A drone's camera turret is lowered through a round hole in the belly shell. The shell is 1.2 mm plastic sheet, and the cut edge is floppy. A part is needed inside to stiffen it.

Datum: y aft from the nose tip, z up from the fuselage seam, x from the centreline; mm.

- Hole: 132 across, centred at x 0, y 930.
- The shell's inner face is curved both ways: half width 145 and depth 119 at y 700, 162 and 134 at y 1000.
- The turret turns within a circle of 113 as it passes the hole.
- Just behind the hole, at y 1000 to 1020 and close to the centreline, the turret's frame comes down to z -112.
- Loads: air pressure under 400 Pa, and hands during service.
- Fixed for good to the shell; outdoors; 10 a year.

The seat is curved in two directions and tapers, so a flat ring won't lie on it. At ten a year I print the collar in PA12 powder, with its underside following the shell.

It is an angle section bent into a ring. A flange 2 mm thick and 11.5 mm wide gives the glue its area. An upright rim, 2.5 mm thick, reaches 14 mm in from the shell's face. The rim does the stiffening, since bending stiffness grows with the cube of its height, and a flat ring of equal weight would still flex with the sheet.

The bore is 133 mm, 0.5 mm back from the hole's edge all round, so a small bonding error never narrows the port. The turret keeps 10 mm of clearance. Behind the hole the rim ends about 8 mm below the turret's frame.

The part in build123d (millimetres):

```python
"""Port collar. Stiffens the edge of the camera's port."""

import functools
import math
from build123d import *

LEFT, RIGHT = 1, -1
SIDES = (LEFT, RIGHT)
UPPER, LOWER = 1, -1
TOP = (Align.CENTER, Align.CENTER, Align.MAX)
SEAM = 0.09  # half the bond line between two shells
BOND = 0.12  # bond line round frames, ribs and blocks
HULL = [  # inside the shell: y, half width, height, depth
    (100, 39, 37, 40), (140, 50, 52, 50), (280, 83, 99, 79), (450, 115, 149, 99), (700, 145, 201, 119), (1000, 162, 239, 134),
    (1400, 169, 261, 144), (1800, 165, 250, 149), (2200, 149, 213, 147), (2600, 122, 167, 135), (3000, 94, 119, 113),
    (3400, 71, 84, 93), (3800, 55, 63, 75), (4300, 43, 49, 57), (4800, 32, 33, 41), (5230, 11, 11, 12)]
FULLNESS, DRAFT = 0.58, 0.05
HATCH_Y = 420
CAMERA_Y, CAMERA_PORT = 930, 132


@functools.cache
def hull_curve():
    return Edge.make_spline([Vector(*row[1:]) for row in HULL], parameters=[row[0] for row in HULL]).geom_adaptor()


def station(y, out=0.0):
    """Half width, height and depth at y, so far outside the shell's inner face."""
    here, ahead, behind = (hull_curve().Value(y + step).Coord() for step in (0, -0.5, 0.5))
    return [size + out * math.hypot(1, b - a) for size, a, b in zip(here, ahead, behind)]


def quarter(wide, high):
    return [(wide, 0), (wide - math.copysign(DRAFT * FULLNESS * high, wide), FULLNESS * high), (FULLNESS * wide, high), (0, high)]


def quarters(y, out, halves, sides=SIDES):
    wide, high, deep = station(y, out)
    return [Edge.make_bezier(*[(x, y, z) for x, z in quarter(side * wide, high if half == UPPER else -deep)]) for half in halves for side in sides]


def closed(*edges):
    """One open run of edges, shut by a straight line."""
    run = Wire(edges)
    return run if run.is_closed else Wire([*edges, Edge.make_line(run @ 1, run @ 0)])


def stations(front, rear):
    count = max(6, round((rear - front) / (45 if front < HATCH_Y else 90)))
    return [front + (rear - front) * k / count for k in range(count + 1)]


@functools.cache
def hull(front, rear, out=0.0, halves=(UPPER, LOWER), sides=SIDES):
    return Solid.make_loft([closed(*quarters(y, out, halves, sides)) for y in stations(front, rear)])


front, rear = CAMERA_Y - CAMERA_PORT, CAMERA_Y + CAMERA_PORT
with BuildPart() as collar:
    with Locations((0, CAMERA_Y, -60)):
        Cylinder(CAMERA_PORT / 2 + 12, 100, align=TOP)
    add(hull(front, rear, -2, (LOWER,)), mode=Mode.SUBTRACT)
    with Locations((0, CAMERA_Y, -60)):
        Cylinder(CAMERA_PORT / 2 + 3, 100, align=TOP)
        Cylinder(CAMERA_PORT / 2 + 0.5, 100, align=TOP, mode=Mode.SUBTRACT)
    add(hull(front - 5, rear + 5, -14, (LOWER,)), mode=Mode.SUBTRACT)
    add(hull(front, rear, SEAM - BOND, (LOWER,)), mode=Mode.INTERSECT)

result = collar.part
```
